- Covers the kingpin on the nose of a model cart. It must pull off by hand to reach the screw, and stay on over bumps.
- Fits a round bore 15.0 mm across and 5 mm deep. The first 1.6 mm is a lead-in, 16.2 mm wide at the mouth.
- The rim around the bore is flat and 24 mm across outside.
- In the bore, a screw head 7.6 mm across and a washer 9 mm across turn with the steering. The head's top is 1.6 mm below the rim.
- Carries no load but its own weight.
- Dry outdoor use.
- Needed: 150 a year.

A bought 12 x 1.5 mm O-ring gives a grip that can be pulled apart by hand. The cap is printed in PETG on its top face.

The spigot is 12.6 mm across, leaving a gap of 1.2 mm in the 15 mm bore, which squeezes the 1.5 mm cord by a fifth. On a plain spigot the ring could ride up into the lead-in and lose its grip. A shoulder 14.6 mm across and 2 mm long therefore pushes it past the 1.6 mm taper.

Inside, a 9.8 mm recess clears the turning washer and leaves the spigot's wall 1.4 mm thick. The spigot is 4.6 mm long, so it stops 0.4 mm short of the bore's bottom and the cap seats on the rim. The 19 mm disc hides the bore's mouth.

CAD program (OpenSCAD, mm):

```openscad
// Nose cap.

$fn = 96;

PLAY = 0.4;
CORD_FITTED = 1.2;
HEAD_H = 13;
CAP_D = 19;
CAP_H = 3;
KINGPIN_L = 8;
CAP_SEAT = 15;
CAP_SHOULDER = 2;

CAP_CHAMFER = 0.6;
SPIGOT_CHAMFER = 0.4;

eps = 0.01;

module cap() {
    r = CAP_D / 2;
    rotate_extrude()
        polygon([
            [0, 0],
            [r, 0],
            [r, CAP_H - CAP_CHAMFER],
            [r - CAP_CHAMFER, CAP_H],
            [0, CAP_H]
        ]);
}

// an O-ring grips this spigot, so that the cap comes off the kingpin
module spigot() {
    r = CAP_SEAT / 2 - CORD_FITTED;
    l = HEAD_H - KINGPIN_L - PLAY;
    rotate_extrude()
        polygon([
            [0, -l],
            [r - SPIGOT_CHAMFER, -l],
            [r, -l + SPIGOT_CHAMFER],
            [r, eps],
            [0, eps]
        ]);
}

// this shoulder pushes the ring past the lead-in
module shoulder() {
    translate([0, 0, -CAP_SHOULDER])
        cylinder(d = CAP_SEAT - PLAY, h = CAP_SHOULDER + eps);
}

// room for the kingpin's head
module room() {
    translate([0, 0, -CAP_H - 1.6 - eps])
        cylinder(r = 4.9, h = 2 * CAP_H + eps);
}

difference() {
    union() {
        cap();
        spigot();
        shoulder();
    }
    room();
}
```
